Two image sensors measure positions in an operating theatre only as well as they keep their places, 480 mm apart, on one common beam. Each weighs about 0.2 kg and is fixed by two M4 screws, 14 mm to each side of its lens axis and 20 mm in front of the beam's centre line, and placed by two 3 mm dowels at -14/-31 and 14/-9 mm from the same point. The beam rests only on a middle boss of 44 x 50 mm with M4 threads on 28 x 38 mm, and carries a board with M3 holes on 150 x 60 mm. A separate part, 70 mm wide, lies 6 mm below the boss's top, the housing's floor 18 mm below it, and two 14 mm posts pass 150 mm out and 25 mm behind the centre line. A cable socket with a 16 mm thread stands 5.4 mm up from the floor, at -66/47 mm from the beam's middle; none of these may touch it. The beam tilts with the camera, from 20 degrees up to 70 degrees down. 150 a year.

Stiffness between the sensors is the whole task. An extruded channel, 80 x 15 x 3 mm, is over 20 times as stiff as a flat strip of the same thickness. Each sensor then bends its end by only 0.02 mm, and with the beam's own weight the sag is up to 0.036 mm. Calibration takes that out only at the tilt at which it is done, since at 70 degrees down a third of the sag is left. Done at 45 degrees down, it is wrong by no more than 0.013 mm at either end of the tilt. The legs point down and pass outside the 70 mm part with 2 mm to spare on each side, and end 6 mm above the floor. But a plain rear leg would pass only 0.6 mm above the cable socket, and a push on the plug can close that gap. So the leg's lower edge has a notch over the socket, 20 mm long and 2 mm deep, which leaves 2.6 mm and adds only 0.001 mm to the sag on that side. Sawn to 530 mm, then drilled and notched in one jig, it needs no bending or welding that could leave stress in it. The dowel seats are reamed 0.02 mm under size, so the pins stay put when a sensor is changed. The M4 holes are 4.5 mm, since the dowels do the placing. Two 18 mm holes let the posts through with 2 mm all round.

The model, in build123d:

```python
"""Tracker spine. One channel carries both sensors, and is held only in its middle; the housing doesn't touch it.

z = 0 is its top face, on which the sensors stand, 3 mm above the boss's top; y = 0 is its centre line, and -y the front.
SPINE_Y, BAR_CREST_Y and the y values of SENSOR_SCREWS and SENSOR_PINS count from the camera's front face.
"""

from collections import namedtuple
from build123d import *

Z = (0, 0, 1)
NZ = (0, 0, -1)
SIDES = (-1, 1)
ON_BASE = (Align.CENTER, Align.CENTER, Align.MIN)
PITCH = {3: 0.5, 4: 0.7, 6: 1, 8: 1.25, 10: 1.5, 12: 1.75}
TAP_DRILL = {3: 2.5, 4: 3.3, 6: 5, 8: 6.8, 10: 8.5, 12: 10.2}
CLEAR = {3: 3.4, 4: 4.5, 6: 6.6, 8: 9}
PIN_FIT = 0.02


def mirrored(points):
    return [(s * x, y) for x, y in points for s in SIDES]


def corners(x, y, about=(0, 0)):
    return [(about[0] + sx * x, about[1] + sy * y) for sy in SIDES for sx in SIDES]


LENS_X = 240
BAR_CREST_Y = 105
SPINE_HALF = 265
SPINE_Y = 80
SPINE_W = 80
SPINE_H = 15
SPINE_T = 3
SPINE_BLOCK_HOLES = corners(14, 19)
SHELL_POSTS = mirrored([(150, BAR_CREST_Y - SPINE_Y)])
SHELL_POST_WAY = 18
PROCESSOR_HOLES = corners(75, 30)
SENSOR_SCREWS = mirrored([(14, 60)])
SENSOR_PINS = [(-14, 49), (14, 71)]
SENSOR_PIN_D = 3
PORT_X = -66
PORT_NOTCH = (20, 2)  # length and depth; it keeps the rear leg clear of the cable socket
Bore = namedtuple("Bore", "at along d depth through tap thread ream", defaults=(True, 0, 0, False))


def hole(at, along, d, depth, through=True):
    return Bore(at, along, d, depth, through)


def reamed(at, along, d, depth, through=True):
    return Bore(at, along, d, depth, through, ream=True)


def dowel_seat(at, along, d, depth, through=True):
    """Cut with an undersize dowel reamer."""
    return reamed(at, along, d - PIN_FIT, depth, through)


def tapped(at, along, size, thread, wall=0):
    """A thread in a blind hole, or in a hole that goes through a wall."""
    return Bore(at, along, TAP_DRILL[size], wall or thread + 3 * PITCH[size], bool(wall), size, thread)


def drill(bores):
    for d, depth in sorted({(b.d, b.depth) for b in bores} | {(b.tap, b.thread) for b in bores if b.tap}):
        with Locations([seat(b.at, b.along) for b in bores if (d, depth) in ((b.d, b.depth), (b.tap, b.thread))]):
            Cylinder(d / 2, depth, align=ON_BASE, mode=Mode.SUBTRACT)


def seat(at, out=Z):
    return Location(Plane(at, z_dir=out))


SENSOR_SEATS, SENSOR_PIN_SEATS = ([(s * LENS_X + x, y - SPINE_Y) for s in SIDES for x, y in points] for points in (SENSOR_SCREWS, SENSOR_PINS))
SPINE_BORES = [
    *(hole((x, y, 0), NZ, CLEAR[4], SPINE_T) for x, y in SPINE_BLOCK_HOLES + SENSOR_SEATS),
    *(dowel_seat((x, y, 0), NZ, SENSOR_PIN_D, SPINE_T) for x, y in SENSOR_PIN_SEATS),
    *(hole((x, y, 0), NZ, SHELL_POST_WAY, SPINE_T) for x, y in SHELL_POSTS),
    *(tapped((x, y, 0), NZ, 3, SPINE_T, SPINE_T) for x, y in PROCESSOR_HOLES),
]

with BuildPart() as part:
    with BuildSketch(Plane.YZ):
        Rectangle(SPINE_W, SPINE_H, align=(Align.CENTER, Align.MAX))
        with Locations((0, -SPINE_T)):
            Rectangle(SPINE_W - 2 * SPINE_T, SPINE_H, align=(Align.CENTER, Align.MAX), mode=Mode.SUBTRACT)
    extrude(amount=SPINE_HALF, both=True)
    with Locations((PORT_X, SPINE_W / 2, -SPINE_H)):
        Box(PORT_NOTCH[0], 3 * SPINE_T, 2 * PORT_NOTCH[1], mode=Mode.SUBTRACT)
    drill(SPINE_BORES)

result = part.part
```
